A welded yoke has to receive a finished head between its two side plates, and welding never leaves the gap exact. We therefore leave a nominal 1.5 mm free on each side, between the plate and the head's rubber mount. Please design what fills it.

The mount's face is flat, 110 mm across, with a 16 mm pin through the centre and five M8 screws evenly spaced on a 66 mm circle. Pin and screws go in after the gap is filled, and the screws then pull the joint solid. The head shakes constantly and the joint must not settle. Damp, abrasive dust is about. Ten a year, and the fitter must be able to choose the thickness at assembly.

This is a flat disc, 110 mm across to match the mount, so the screws clamp over the full face and nothing rocks. A horseshoe could be slipped in later, but would leave part of the face without support; since pin and screws go in afterwards, closed holes cost nothing.

The centre hole is 17 for the 16 mm pin and the five others are 9 for M8. The pin locates the head, so the shim must not touch it.

I laser-cut it from 1.5 mm stainless 304. Metal doesn't settle under the screws as a soft packing would, and stainless needs no paint, which would add to the thickness and then wear away. The same outline is cut from thinner or thicker sheet when a yoke comes out narrow or wide.

The model, in CadQuery:

```python
"""Yoke shim."""

import cadquery as cq

CLEAR = {3: 3.4, 5: 5.5, 6: 6.6, 8: 9, 10: 11, 12: 13.5}
MOUNT_D = 130
MOUNT_PCD = 66
MOUNT_PIN = 16
YOKE_SHIM = 1.5  # gives the head room to enter the welded yoke, and is chosen to suit


shim = (
    cq.Workplane("XY")
    .circle(MOUNT_D / 2 - 10)
    .circle(MOUNT_PIN / 2 + 0.5)
    .polarArray(MOUNT_PCD / 2, 0, 360, 5)
    .circle(CLEAR[8] / 2)
    .extrude(YOKE_SHIM)
)

result = shim
```
